**Front half of a jaw coupling, between a gearmotor and a pump head's shaft**

- Distances run rearward from the head's back, along the axis.
- Shaft: round, 15.97 mm, as far as 1.5 mm. Then comes a tang 5.4 mm thick and 16 mm wide, ending at 9.5 mm. Its narrow sides are round, so its flats are 15 mm wide.
- The head's back has a 55 mm recess, 3 mm deep, round the shaft.
- Spider: from 17 to 29 mm, with six legs, each 30° wide. They reach from a 25.4 mm ring out to 40 mm.
- Motor hub: 40 mm across, face at 31 mm. Its three jaws fill every second gap of the spider.
- A fixed guard with a 50 mm bore surrounds the coupling.
- Up to 6.1 N·m at 600 rpm, in both directions, 8 hours a day, without rattle at the tang.
- Leaking nutrient medium may wet it.
- 200 a year.

Coupling hubs are sold with round, keyed bores, but this shaft ends in a flat tang. So I make this half from 6061-T6 bar, 40 mm across: turned, then milled for slot and jaws.

- **Centring:** a 16 mm bore, 3.5 mm deep, sits on the round part of the shaft.
- **Drive:** the tang enters a slot 6 mm wide. The slot is 22 mm long, so its round ends lie beyond the tang's corners. If slot and tang alone took the torque, the tang would turn through its play and bear on two corners only, with 6,100 / 15 = 407 N each. Along 8 mm that is 51 N/mm on a sharp edge, which dents aluminium, so the set screws must carry the torque.
- **No rattle:** four M5 set screws clamp the tang, two from each side, at the middle of its length and 5 mm to either side of the axis. They take up the 0.6 mm of play when the pump reverses. Being 10 mm apart, they hold the torque with 6,100 / 10 = 610 N, in both directions. A single pair on the axis would have only half a flat tip, 1.75 mm, as its lever; once it settled a little, the tang would rock.
- **Jaws:** three, 29.4° wide and 14 mm long. They slip between the spider's legs and stop 2 mm short of the motor hub. Each carries 6,100 / (3 × 16.5) = 123 N.

CAD program (build123d, mm):

```python
"""Drive hub. The coupling's front half: bored for the tail of the head's shaft, and slotted for its tang.

z runs rearward from the hub's front face, which lies 2 mm inside the recess in the head's back.
HUB_Z, TANG_Z and SHAFT_TAIL count forward from the head's back.
"""

from math import radians, tan
from build123d import *

FACE_Z = 70
SHAFT_END = 68
STACK_SLOT = (6, 8)
TAIL_D = 16
TANG_Z = SHAFT_END - FACE_Z + 0.5
SHAFT_TAIL = TANG_Z - STACK_SLOT[1]
HUB_D = 40
JAW_L = 14
HUB_Z = 2
DRIVE_HUB_L = 17
TANG_SCREWS = [(-5, 7.5), (5, 7.5)]  # by y and z; a set screw from each side in both
CUT = Mode.SUBTRACT
ON_FLOOR = (Align.CENTER, Align.CENTER, Align.MIN)
level = Plane.XY.offset


def bore(d, start, end, places=((0, 0),), plane=Plane.XY):
    """Flat-bottomed or through holes along the plane's z, in the piece being built."""
    with Locations(*[plane.location * Pos(x, y, (start + end) / 2) for x, y in places]):
        Cylinder(d / 2, abs(end - start), mode=CUT)


def sectors(count, start, inner, half_angle):
    with BuildSketch(mode=Mode.PRIVATE) as ring:
        with PolarLocations(0, count, start):
            Polygon((0, 0), (40, -40 * tan(radians(half_angle))), (40, 40 * tan(radians(half_angle))), align=None)
        Circle(HUB_D / 2, mode=Mode.INTERSECT)
        Circle(inner, mode=CUT)
    return ring.sketch


def jaws():
    return sectors(3, 0, 13, 14.7)


with BuildPart() as hub:
    Cylinder(HUB_D / 2, DRIVE_HUB_L, align=ON_FLOOR)
    bore(TAIL_D, 0, HUB_Z - TANG_Z)
    with BuildSketch():
        SlotCenterToCenter(TAIL_D, STACK_SLOT[0], rotation=90)
    extrude(amount=HUB_Z - SHAFT_TAIL + 0.5, mode=CUT)
    bore(5, -HUB_D, HUB_D, TANG_SCREWS, Plane.YZ)
    with BuildSketch(level(DRIVE_HUB_L)):
        add(jaws())
    extrude(amount=JAW_L, clean=False)  # last and unmerged, so that no seam runs through the screw holes

result = hub.part
```
